Supply lines cross the open deck of a robot carriage between a junction box and the electrical cabinet. They need a cover against spatter and dropped tools. Datum: deck surface, at the front corner next to the junction box; x toward the cabinet, y to the rear.
- Junction box: end wall at x −1; lines of up to 14 mm leave it through a 50 mm grommet at y 82, 45 up.
- Cabinet wall at x 419. The lines must come free before it and climb.
- Through the deck at (209, 113) comes a switch lead, in a bush 43 mm across.
- A 10 mm gas hose leaves upward at (240, 190), in a grommet for a 50 mm hole.
- Deck threads: M6 at (40, 248) and (255, 248).
- The cover must lift off without unplugging anything but the gas hose.

The deck already makes a floor, so the duct is only a lid: a channel of 2 mm DC01 with its open side down and both ends open. Two screws free it, and the lines stay where they lie.

It is 235 mm deep and 85 mm high, enough to take in the box's outlet, the switch lead and the gas hose's way up. At 295 mm long it stops 124 mm short of the cabinet, where the lines turn upward.

The blank is laser-cut and has three bends: front wall, rear wall and a 22 mm tab at the foot of the rear wall. Both screws go through that tab, and the front edge simply rests on the deck. The top has one 50 mm hole, where a grommet keeps the gas hose off the cut edge. Powder coating finishes it.

The part in CadQuery (millimetres):

```python
"""Cable duct."""

import cadquery as cq

SHEET = 2
BEND = 2 * SHEET  # outside radius of the bends; inside radius SHEET

DUCT_L, DUCT_D, DUCT_H, DUCT_TAB = 295, 235, 85, 22
DUCT_BOLTS = [(x, DUCT_D + DUCT_TAB / 2 + 2) for x in (40, DUCT_L - 40)]
M6_CLEARANCE = 6.6

GROMMET = 50
DUCT_WAY = (DUCT_L - 55, DUCT_D - 45)

# Section of bent sheet, outlines in y and z
duct = (
    cq.Workplane("YZ")
    .moveTo(0, 0)
    .lineTo(0, DUCT_H - BEND)
    .tangentArcPoint((BEND, BEND))
    .lineTo(DUCT_D - BEND, DUCT_H)
    .tangentArcPoint((BEND, -BEND))
    .lineTo(DUCT_D, 2 * SHEET)
    .tangentArcPoint((SHEET, -SHEET))
    .lineTo(DUCT_D + DUCT_TAB, SHEET)
    .lineTo(DUCT_D + DUCT_TAB, 0)
    .lineTo(DUCT_D - SHEET + BEND, 0)
    .tangentArcPoint((-BEND, BEND))
    .lineTo(DUCT_D - SHEET, DUCT_H - BEND)
    .tangentArcPoint((-SHEET, SHEET))
    .lineTo(BEND, DUCT_H - SHEET)
    .tangentArcPoint((-SHEET, -SHEET))
    .lineTo(SHEET, 0)
    .close()
    .extrude(DUCT_L)
)

# Clearance holes in the tab
duct = (
    duct.copyWorkplane(cq.Workplane("XY", origin=(0, 0, SHEET)))
    .pushPoints(DUCT_BOLTS)
    .hole(M6_CLEARANCE, SHEET)
)

# Grommet hole in the top
duct = (
    duct.copyWorkplane(cq.Workplane("XY", origin=(0, 0, DUCT_H)))
    .pushPoints([DUCT_WAY])
    .hole(GROMMET, SHEET)
)

result = duct
```
